Each of the two gas lines in a plasma cleaner has a flow controller between rigid tubes. This part carries one controller above the cabinet's floor.

Datum: the controller's centre; y along the gas line.
- Controller: 25 mm wide, 124 mm long over its fittings, 0.45 kg. Its underside has M4 threads, 8 mm deep, at (-9, 34.5) and (9, -34.5).
- Floor: four standoffs with M4 threads, 18.5 mm proud of it, at x ±9, y ±70.
- The controller must shift 3 mm each way along y to suit its tubes, then be fixed from above.
- For service the outer controller comes out to the side together with this part, while the inner line stays in place.
- Pitch of the two lines: 30 mm.
- Room along y: -84 to 90 mm.
- Two a machine, 300 a year, in dry room air.

The controller's own threads face down, where no screwdriver reaches once it is in the cabinet. So it is screwed to this plate on the bench, and the plate is then fixed from above. With the tubes undone, taking out four screws frees both again.

The plate is flat 5052 aluminium, 3 mm thick, laser cut and tumbled. At 29 mm wide it leaves 1 mm to its neighbour on the 30 mm pitch, so the outer line comes out past the inner one.

Four slots, 4.5 x 10.5 mm, lie over the standoffs. They give (10.5 - 4.5)/2 = 3 mm of shift each way. They lie beyond the controller's ends: its fittings reach 62 + 3 = 65 mm at full shift, and the heads of the M4 screws begin at 70 - 4 = 66 mm. The 160 mm length leaves 4.75 mm of metal outside each slot.

Two 4.5 mm holes take the controller's screws. Their heads hang below the plate, in the 18.5 mm that the standoffs provide.

The model, in CadQuery:

```python
"""Controller plate."""

import cadquery as cq

CLEAR = {3: 3.4, 4: 4.5, 5: 5.5, 6: 6.6}
GAS_PLATE_T = 3
MFC_FEET = ((-9, 34.5), (9, -34.5))
GAS_PLAY = 3  # the controller's shift each way along the gas line
SLED_W, SLED_L, SLED_SLOTS = 29, 160, (18, 140)

# with its tubes undone and the four screws out, a flow controller lifts out on this plate
plate = (
    cq.Workplane("XY")
    .rect(SLED_W, SLED_L)
    .extrude(-GAS_PLATE_T)
    .edges("|Z")
    .fillet(3)
    .pushPoints(MFC_FEET)
    .circle(CLEAR[4] / 2)
    .cutBlind(-GAS_PLATE_T)
    .rarray(*SLED_SLOTS, 2, 2)
    .slot2D(2 * GAS_PLAY + CLEAR[4], CLEAR[4], 90)
    .cutBlind(-GAS_PLATE_T)
)

result = plate
```
